Two of these set a coating die parallel to the sheet, one at each end; that makes 120 a year. Each houses a bell crank that turns a micrometer's push into half as much lift.

Zero is the middle of the lower edge of its back, which stands on a carriage. All in mm:

- The crank is 8 thick and turns on a 4 mm pin, 20 forward and 41 up. Its 18 arm hangs down to the micrometer's axis at 23 up; its 9 arm points back.
- On that arm stands a 12 mm tappet, 11 forward, in a bush 14 x 20.
- The micrometer's mount sits on the front, 28 forward. Its two M3 x 10 screws are 5 to each side and 6 up, and 4.5 of their length lies in the mount.
- The carriage has four M4 threads for this part, 11.5 to each side, at 12 and 48 up.
- The tappet carries an ear of the die's plate. Two springs, 6 x 24, push up under the ear at 79 up, 5 forward and 11.5 to each side. The ear sinks by 1.3.

The tappet carries 34 N, and 140 N more if the die is caught. There is room for 25 inward and 20 outward. Solvent vapour gets in.

The crank's pivot and the tappet's bore must keep their places to each other, so both are cut in one block. It is milled from 6061-T6, 33 x 28 x 75 mm, and anodised.

The crank swings in a slot 8.2 mm wide, open to the front and 24 mm deep, which leaves a 4 mm back wall. At worst the tappet presses with 174 N and the micrometer with half of that, so the pivot carries √(174² + 87²) = 195 N. A pin 30 mm long bears on 4 x (30 - 8.2) = 87 mm², which is 2.2 MPa.

The bush's 14 mm seat is reamed from the top before the slot breaks into the bore below it. There the bore is 12.5 mm and clears the tappet.

The springs stand in 6.5 mm holes 20 mm deep and project 4 mm to reach the ear. Four M4 screws pass from front to back beside the slot, with sunk heads.

The model, in CadQuery:

```python
"""Trim housing. The origin is the middle of the lower edge of its front, 28 forward of the brief's zero; y points back."""

import math
import cadquery as cq

EDGE = 0.5
CARRIAGE_Y = 14
CARRIAGE_Z = 481
HEAD_Y, HEAD_Z, HEAD_PLATE = 4, 475, (236, 10, 105)
MICROMETER_Z = 504
MOUNT_Y, MOUNT, MOUNT_SCREW_DX, MOUNT_SCREW_Z = -22, (20, 8, 33), 5, 487
TRIM_Y, TRIM_HOUSING = MOUNT_Y + MOUNT[1], (33, 28, 75)
LEVER_Y = -6
LEVER_LONG = 18
LEVER_SHORT = 9
LEVER_T = 8
LEVER_Z, TAPPET_Y = MICROMETER_Z + LEVER_LONG, LEVER_Y + LEVER_SHORT
LEVER_PLAY = 0.2
LEVER_ROOM = (24, 8, 9)
TAPPET_ROOM = 12.5
TAPPET_BUSH = (14, 20)
EAR_H = 20
PIVOT_D = 4
SPRING_L = 24
SPRING_HOLE = 6.5
SPRING_DX = 11.5
PITCH = {2.5: 0.45, 3: 0.5, 4: 0.7, 5: 0.8, 6: 1, 8: 1.25}
TAP_DRILL = {2.5: 2.05, 3: 2.5, 4: 3.3, 5: 4.2, 6: 5, 8: 6.8}
REAM_STOCK = 0.2
REAM_RUN_OUT = 0.6
PIN_LEAD_IN = 0.3
MILLED_R = {6: 3.2, 8: 4.2, 12: 6.5, 16: 8.5, 20: 10.5}  # the inside corner that suits each end mill
CLEARANCE = {2.5: 2.9, 3: 3.4, 4: 4.5, 5: 5.5, 6: 6.6, 8: 9}
COUNTERBORE = {2.5: 5, 3: 6.5, 4: 8, 5: 9.5, 6: 11, 8: 15}

TRIM_M, TRIM_GRIP, TRIM_SCREW_DX, TRIM_SCREW_Z = 4, 23, 11.5, (493, 529)
MOUNT_M, MOUNT_LENGTH, MOUNT_GRIP = 3, 10, 4.5

(wide, deep, high), (room, below, above) = TRIM_HOUSING, LEVER_ROOM
lever_z = LEVER_Z - CARRIAGE_Z
room_bottom, room_top = MICROMETER_Z - below - CARRIAGE_Z, lever_z + above
bush_d, bush_depth = TAPPET_BUSH

housing = cq.Workplane("XY").box(wide, deep, high, centered=(True, False, False))

# Room for the lever, open at the front
lever_room = (
    cq.Workplane("XZ")
    .center(0, (room_bottom + room_top) / 2)
    .rect(LEVER_T + LEVER_PLAY, room_top - room_bottom)
    .extrude(-room)
    .edges("|Y")
    .fillet(MILLED_R[6])
)
housing = housing.cut(lever_room)

# Tappet bore: the drill goes a little deeper than the reamer
housing = (
    housing.faces(">Z")
    .workplane(origin=(0, TAPPET_Y - TRIM_Y, 0))
    .cboreHole(bush_d - REAM_STOCK, bush_d, bush_depth, depth=bush_depth + REAM_RUN_OUT)
    .faces(">Z")
    .edges("%CIRCLE")
    .chamfer(EDGE)
    .faces(">Z")
    .workplane(origin=(0, TAPPET_Y - TRIM_Y, 0))
    .hole(TAPPET_ROOM, high - lever_z)
)

# Spring holes
spring_y = HEAD_Y + HEAD_PLATE[1] / 2 - TRIM_Y
spring_z = HEAD_Z + HEAD_PLATE[2] - EAR_H - SPRING_L - CARRIAGE_Z
housing = (
    housing.faces(">Z")
    .workplane(origin=(0, 0, 0))
    .pushPoints([(-SPRING_DX, spring_y), (SPRING_DX, spring_y)])
    .hole(SPRING_HOLE, high - spring_z)
)

# Pivot hole with a lead-in
housing = (
    housing.faces("<X")
    .workplane(origin=(0, LEVER_Y - TRIM_Y, lever_z))
    .hole(PIVOT_D)
    .faces("<X")
    .edges("%CIRCLE")
    .chamfer(PIN_LEAD_IN)
)

# Counterbored holes for the trim bolts
housing = (
    housing.faces("<Y")
    .workplane(origin=(0, 0, 0))
    .pushPoints([(x, z - CARRIAGE_Z) for x in (-TRIM_SCREW_DX, TRIM_SCREW_DX) for z in TRIM_SCREW_Z])
    .cboreHole(CLEARANCE[TRIM_M], COUNTERBORE[TRIM_M], CARRIAGE_Y - TRIM_GRIP - TRIM_Y)
)

# Tapped holes for the mount, with the core drilled two pitches deeper
thread_depth = math.ceil(MOUNT_LENGTH - MOUNT_GRIP + 1.5 * PITCH[MOUNT_M])
housing = (
    housing.faces("<Y")
    .workplane(origin=(0, 0, 0))
    .pushPoints([(x, MOUNT_SCREW_Z - CARRIAGE_Z) for x in (-MOUNT_SCREW_DX, MOUNT_SCREW_DX)])
    .cboreHole(TAP_DRILL[MOUNT_M], MOUNT_M, thread_depth, depth=thread_depth + 2 * PITCH[MOUNT_M])
)

result = housing
```
